The rear rubber blade of a squeegee is held on its bar by a band in two lengths, drawn together by a toggle latch. You have the short length, at the left end, which anchors the latch.

x runs right from the bar's middle, z up from the floor. The bar's rear face bulges rearward at 960 radius, ends at x=−300 and spans z=21 to 45; a 4 mm blade lies on it. An M5 screw enters the bar at x=−288, z=33, through a clamp plate 20 wide. The latch's base, 24 × 14, is centred on x=−237, z=33. The long length ends at x=−213. Allow 300 N of pull. Constantly wet with detergent. 300 a year.

Pull in a band wrapped round a bulging face presses the blade on evenly, so this part only has to be thin, strong in tension and rustproof. It is 1.5 mm stainless 304, laser cut and rolled. The latch is spot welded on.

It runs from x=−298 to −217, which leaves 4 mm to the long length, so the latch has something to close. Rolled to the blade's curve it lies flat; a straight strip 84 long would stand off by about 0.9 mm.

It is 27 high, from z=17 to 44. It thus backs the blade 4 below the bar's edge and leaves 17 of rubber free to bend.

The 6.6 hole gives the M5 screw 0.8 of play each way. Beside it 20.4 × 1.5 mm of steel remains, so 300 N makes only 10 MPa.

The part in build123d (millimetres):

```python
"""Short band."""

import math
from build123d import *

CUT = Mode.SUBTRACT
SIDES = (1, -1)  # right, left
CLEAR = {3: 3.4, 4: 4.5, 5: 5.5, 6: 6.6, 8: 9}  # ISO 273 clearance holes


def rod(d, z0, z1, at=((0, 0),), mode=Mode.ADD):
    """A round boss or hole along z at each point or place."""
    with Locations(*at), Locations((0, 0, (z0 + z1) / 2)):
        Cylinder(d / 2, abs(z1 - z0), mode=mode)


def facing(at, way, x_dir=None):
    """A place whose z axis points that way."""
    return Plane(origin=at, x_dir=x_dir or ((0, 1, 0) if way[0] else (1, 0, 0)), z_dir=way).location


SQUEEGEE_HALF = 300
REAR_ARC = (-236, 960)
REAR_BLADE = 4
STRAP = 1.5
STRAP_Z = (17, 44)
STUD_Z = 33
BLADE_END_X = 288
LATCH_X = -215


def arc_spot(arc, x, off=0, z=STUD_Z):
    """A place on the bar's curved face, or off behind it; z points to the rear."""
    y, radius = arc
    return Pos(0, y + radius, z) * Rot(0, 0, math.degrees(math.asin(x / radius))) * facing((0, -radius - off, 0), (0, -1, 0))


def arc_strip(arc, offs, xs, zs):
    with BuildSketch(Plane.XY.offset(zs[0])) as plan:
        with BuildLine():
            near, far = [ThreePointArc(*[arc_spot(arc, x, off, 0).position for x in (xs[0], sum(xs) / 2, xs[1])]) for off in offs]
            Line(near @ 0, far @ 0)
            Line(near @ 1, far @ 1)
        make_face()
    extrude(plan.sketch, zs[1] - zs[0], dir=(0, 0, 1))


BLADE_ENDS = [arc_spot(REAR_ARC, s * BLADE_END_X) for s in SIDES]

with BuildPart() as band:
    arc_strip(REAR_ARC, (REAR_BLADE, REAR_BLADE + STRAP), (2 - SQUEEGEE_HALF, LATCH_X - 2), STRAP_Z)
    rod(CLEAR[6], 0, 8, BLADE_ENDS[1:], CUT)

result = band.part
```
